Seal for the flat cover of a motor box that works 3 m under water, up to 2.5 hours at a time.

The box has a groove in its rim, 3.3 mm wide and 2 mm deep. The groove's centre line is a rectangle of 218.2 x 82.2 mm with corner radii of 11.1 mm. The cover is flat and comes down hard on the rim, held by eight screws just outside the groove, 62 mm apart along the long sides. Water pressure pushes the cover shut.

Box and cover are glass-filled plastic and may bow slightly between screws. Expect chlorine, salt, and warmth from the motors inside. A dealer may open the box for repair, and the seal should survive that. 60,000 a year.

A round cord closed into a ring suits a groove with a hard stop, because the groove's depth sets the squeeze, whatever the screws' torque.

The cord is 2.6 mm thick. In the 2 mm groove it is squeezed by 0.6 mm, or 23 %, which leaves something in hand where the cover bows between screws. Its section is 5.3 mm² in a groove of 6.6 mm², 80 % full, so the rubber has room to spread and cannot hold the cover up.

Silicone keeps its spring when warm and takes little set, so the ring can be used again after a repair.

The ring is pressed to the groove's own shape, corners included. It lies in place by itself while the cover is lowered, and it has no glued joint, the usual leak in a ring made from cut cord. The mould parts through the middle of the cord; the flash line there lies against the groove's sides, away from the two sealing faces.

CAD program (CadQuery, mm):

```python
"""Motor box gasket."""

import cadquery as cq

CORD = 2.6
BOX_X = 110
BOX_Y = (86, 170)
BOX_R = 12
GROOVE_AT = 0.9

x = BOX_X - GROOVE_AT
y0, y1 = BOX_Y[0] + GROOVE_AT, BOX_Y[1] - GROOVE_AT
r = BOX_R - GROOVE_AT

path = (
    cq.Workplane("XY", origin=(0, 0, CORD / 2))
    .moveTo(-x + r, y0)
    .lineTo(x - r, y0)
    .tangentArcPoint((x, y0 + r), relative=False)
    .lineTo(x, y1 - r)
    .tangentArcPoint((x - r, y1), relative=False)
    .lineTo(-x + r, y1)
    .tangentArcPoint((-x, y1 - r), relative=False)
    .lineTo(-x, y0 + r)
    .tangentArcPoint((-x + r, y0), relative=False)
    .close()
)

result = (
    cq.Workplane("YZ", origin=(-x + r, y0, CORD / 2))
    .circle(CORD / 2)
    .sweep(path)
)
```
